- One gear for two jobs in an ice cream kiosk: it drives a mix pump, and the ring of a cup dropper.
- Both shafts: 8 mm in diameter, with a flat 3 mm from the axis. The gear slips on and off by hand.
- Pump: meshes 1:1 at 27 mm centres. The chamber is 30.3 mm in diameter and 12.1 mm deep, in stainless steel.
- Dropper: meshes with a 66 tooth ring, module 1.5, 20°, 10 mm wide, at 63 mm centres.
- Torque: pump 0.4 N m at 200 rpm; dropper 1 N m at 40 rpm, 2.5 N m at peak.
- The pump runs in mix at 2 °C and in wash water at 60 °C, with no other lubricant.
- Two in each kiosk, 600 a year.

The centres fix 18 teeth of module 1.5. Running wet without oil, in food, points to acetal. The blank is turned, its bore broached and its teeth hobbed.

Tip diameter is 30 mm and width 12 mm. From 20 to 60 °C acetal grows by about 0.13 mm across and 0.05 mm in width, and the chamber leaves 0.3 and 0.1 mm. The teeth are cut 0.2 mm thinner than standard, for backlash.

The bore is 8.1 mm with its flat at 3.05 mm. Cold mix closes it by some 0.016 mm, so it still slides off by hand and can float in the chamber.

The dropper sets the strength: 2.5 N m at 14.8 mm, near the tip, is 169 N on a tooth. Thinned for backlash, the tooth is weakest 2.7 mm further in, where it is 2.3 mm thick, and over the ring's 10 mm 6 × 169 × 2.7 / (10 × 2.3²) = 52 MPa, nearly 80 % of what acetal bears.

The part in build123d (millimetres):

```python
"""Pump pinion."""

import math
from functools import cache
from build123d import *

def polar(radius, angle, centre=(0, 0)):
    return (centre[0] + radius * math.cos(math.radians(angle)), centre[1] + radius * math.sin(math.radians(angle)))


D_SHAFT = 8
D_FLAT = 3
MODULE, BACKLASH, PINION_TEETH, PINION_W = 1.5, 0.2, 18, 12
PINION_PLAY = 0.05  # a side: the acetal pinion slips over its shaft, in cold mix too
WAY = {"+X": (1, 0, 0), "-X": (-1, 0, 0), "+Y": (0, 1, 0), "-Y": (0, -1, 0), "+Z": (0, 0, 1), "-Z": (0, 0, -1)}


def across(axis, level):
    """The sketch plane square to an axis. Its coordinates are (y, z) for X, (x, z) for Y and (x, y) for Z."""
    return {"X": Plane.YZ.offset(level), "Y": Plane.XZ.offset(-level), "Z": Plane.XY.offset(level)}[axis]


def outline(corners, r=0):
    """A polygon with rounded corners; a corner's third number is its own radius."""
    if sum(a[0] * b[1] - b[0] * a[1] for a, b in zip(corners, [*corners[1:], corners[0]])) < 0:
        corners = corners[::-1]
    with BuildSketch() as s:
        Polygon(*[c[:2] for c in corners], align=None)
        for u, v, *own in corners:
            if radius := own[0] if own else r:
                fillet(s.vertices().sort_by_distance((u, v, 0))[0], radius)
    return s.sketch


def pad(axis, sketch, start, end, mode=Mode.ADD):
    """Extrudes a sketch along an axis from start to end."""
    extrude(across(axis, min(start, end)) * sketch, abs(end - start), dir=WAY["+" + axis], mode=mode)


def pocket(axis, sketch, start, end):
    pad(axis, sketch, start, end, Mode.SUBTRACT)


def gear(teeth, phase=0):
    """Involute teeth of 20 degrees; one points along phase."""
    pitch = MODULE * teeth / 2
    base, root, tip = pitch * math.cos(math.radians(20)), pitch - 1.25 * MODULE, pitch + MODULE
    involute = lambda r: math.degrees(math.tan(math.acos(min(base / r, 1))) - math.acos(min(base / r, 1)))
    half = lambda r: 90 / teeth - math.degrees(BACKLASH / 2 / pitch) + involute(pitch) - involute(r)
    flank = [(root, half(root) + math.degrees(0.18 * MODULE / root))] + [(r, half(r)) for r in (root + 0.3 * MODULE, pitch - 0.45 * MODULE, pitch, pitch + 0.5 * MODULE, tip)]
    tooth = [(r, -a) for r, a in flank] + flank[::-1]
    return outline([polar(r, phase + k * 360 / teeth + a) for k in range(teeth) for r, a in tooth])


def d_section(d, flat):
    """A shaft or bore with one flat, on +u."""
    with BuildSketch() as s:
        Circle(d / 2)
        with Locations((flat + d / 2, 0)):
            Rectangle(d, d, mode=Mode.SUBTRACT)
    return s.sketch


@cache
def make_pinion():
    """Drives the cup ring, and the mix pump."""
    with BuildPart() as p:
        pad("Z", gear(PINION_TEETH), 0, PINION_W)
        pocket("Z", d_section(D_SHAFT + 2 * PINION_PLAY, D_FLAT + PINION_PLAY), 0, PINION_W)
    return p.part


result = make_pinion()
```
